- Fixed main contact of a 10 kV load-break switch: it grips a swinging blade and carries 36.4 A, or 12.5 kA in a fault.
- Datum: the M12 fixing hole in a flat copper terminal, z up, y forward from its face.
- Blade: copper, 8 mm thick. Closed, it lies at y = 29 to 49 where it passes z = 115. It enters from the front and may be 4 mm off to either side.
- Both sides of the blade need sprung contact of at least 40 N.
- An arc chute is held by one M6 screw at z = 27. To keep it from turning, its heel needs an edge to bear on at z = 100.
- A separate arcing contact, clamped on top between z = -15 and 59, takes the arc.
- The terminal backs the contact up to z = 130.
- Dry cubicle air, up to 40 °C outside.
- 360 a year.

The contact has to conduct and be its own spring, so it is one strip of high-conductivity beryllium copper, 1.5 mm thick, cut, bent and silvered.

Two cheeks, 30 mm wide, lean inward at 15° and touch the blade at y = 39, the middle of its width. Beyond that they flare at 30° to a mouth about 22.7 mm wide. The shape is given as it sits on the blade. In forming, each cheek is bent 3° further, about 2 mm at the contact, and that makes the pressure. Its root then sees up to 1.5 x 135,000 x 1.5 x 2 / 40² = 380 N/mm², at which plain copper would stay bent.

The same 3° brings each lip in by about 2.73 mm while the jaw is empty. The mouth that meets the blade is then 17.2 mm wide, and catches a blade up to 4.6 mm off. This is why the flare is 15 mm long: with 9 mm the empty mouth would be only 11.8 mm wide, and would catch a blade 1.9 mm off, not 4.

A 17 mm neck joins the fork to the foot and leaves both bend lines free. The fork's lower edge lies at z = 100, where the chute's heel bears. The foot has a 13.5 mm hole for the M12 and a 6.6 mm hole for the chute's screw.

The fork has a screw of its own, through a 6.6 mm hole in its base at z = 115. With only the foot clamped to the terminal, the 12.5 kA would pass the neck at 12,500 / (17 x 1.5) = 490 A/mm², which melts this alloy in about a quarter of a second. The terminal must have the same 6.6 mm hole behind it, at z = 115; this is asked of its designer, and without it the jaw does not stand the fault.

An M6 x 25 screw goes in from behind, with a conical washer under its head, before the terminal is put on its insulator. Its nut lies between the cheeks, on a steel washer 17 mm wide and 3 mm thick, and is held with a spanner from above. The screw ends 15 mm short of the blade. The current enters under the wide washer and leaves its rim through 3.14 x 17 x 1.5 = 80 mm², at 156 A/mm², which warms the strip there by some 250 °C in a second. A bare nut, 10 mm wide, would leave it only 47 mm². The cheeks' roots have 2 x 30 x 1.5 = 90 mm², or 139 A/mm², which warms them by some 200 °C in a second.

CAD program (OpenSCAD, mm):

```openscad
// HV jaw. The origin is in the M12 hole, on the terminal's face; forward is -y here.

$fn = 96;

CHEEK_T = 1.5;
CHEEK_R = 3;
CHEEK_W = 30;
FORK_REACH = 39;
FORK_FLARE = 15;  // the empty mouth is 5.5 mm narrower than drawn
FORK_ANGLES = [15, 30];
FORK_NECK = 17;
// screw holes, ISO 273 medium
CLEARANCE_M6 = 6.6;
BAR_HOLE = 13.5;  // M12
JAW_POST_Z = 715;
HV_BLADE_T = 8;
HV_JAW_Z = 830;
CHUTE_Z = 742;

fork = HV_JAW_Z - JAW_POST_Z;
half = CHEEK_W / 2;

function polar(r, angle, centre = [0, 0]) = centre + r * [cos(angle), sin(angle)];

function bearing(a, b) = atan2(b[1] - a[1], b[0] - a[0]);

// The arc of one face of the sheet (side 1: left, -1: right) round a bend.
function bend(point, heading, turn, side, t, r) =
    let (way = sign(turn),
         centre = polar((r + t / 2) / cos(turn / 2), heading + turn / 2 + 90 * way, point),
         radius = r + t / 2 - way * side * t / 2,
         steps = ceil(abs(turn) / 360 * $fn))
    [for (k = [0 : steps]) polar(radius, heading - 90 * way + turn * k / steps, centre)];

function face(path, side, t, r) =
    let (last = len(path) - 1,
         headings = [for (i = [0 : last - 1]) bearing(path[i], path[i + 1])])
    [
        polar(side * t / 2, headings[0] + 90, path[0]),
        for (i = [1 : last - 1])
            each bend(path[i], headings[i - 1], headings[i] - headings[i - 1], side, t, r),
        polar(side * t / 2, headings[last - 1] + 90, path[last])
    ];

// The section of sheet t thick whose middle follows the path, bent at an inside radius r.
module folded(t, path, r) {
    left = face(path, 1, t, r);
    polygon(concat(face(path, -1, t, r), [for (i = [len(left) - 1 : -1 : 0]) left[i]]));
}

// Two cheeks folded up from a strip that lies on y = 0; cheek is the middle line of the right one.
module spring_fork(z, cheek, width = CHEEK_W) {
    left = [for (i = [len(cheek) - 1 : -1 : 0]) [-cheek[i][0], cheek[i][1]]];
    translate([0, 0, z - width / 2])
        linear_extrude(width)
            folded(CHEEK_T, concat(left, cheek), CHEEK_R);
}

// Each cheek touches the blade along a line, then flares to the mouth; drawn with the blade in.
module knife_fork(z, blade, reach = FORK_REACH) {
    lean = FORK_ANGLES[0];
    flare = FORK_ANGLES[1];
    mid = CHEEK_T / 2;
    waist = polar(-(CHEEK_R + mid) / cos((lean + flare) / 2), (flare - lean) / 2,
                  [blade / 2 + CHEEK_T + CHEEK_R, -reach]);
    spring_fork(z, [
        [waist[0] - (waist[1] + mid) * tan(lean), -mid],
        waist,
        polar(FORK_FLARE, flare - 90, waist)
    ]);
}

// The flat plate with its neck, drawn in x, z.
module plate() {
    rotate([90, 0, 0])
        linear_extrude(CHEEK_T)
            difference() {
                union() {
                    offset(r = 3) offset(delta = -3)
                        translate([-half, -half])
                            square([CHEEK_W, fork - CHEEK_R]);
                    translate([-FORK_NECK / 2, 0])
                        square([FORK_NECK, fork]);
                }
                circle(d = BAR_HOLE);
                translate([0, CHUTE_Z - JAW_POST_Z])
                    circle(d = CLEARANCE_M6);
            }
}

difference() {
    union() {
        plate();
        knife_fork(fork, HV_BLADE_T);
    }
    // For the M6 screw that clamps the fork's base to the terminal, and so spares the neck a fault's current.
    translate([0, 0, fork])
        rotate([90, 0, 0])
            cylinder(h = 4 * CHEEK_T, d = CLEARANCE_M6, center = true);
}
```
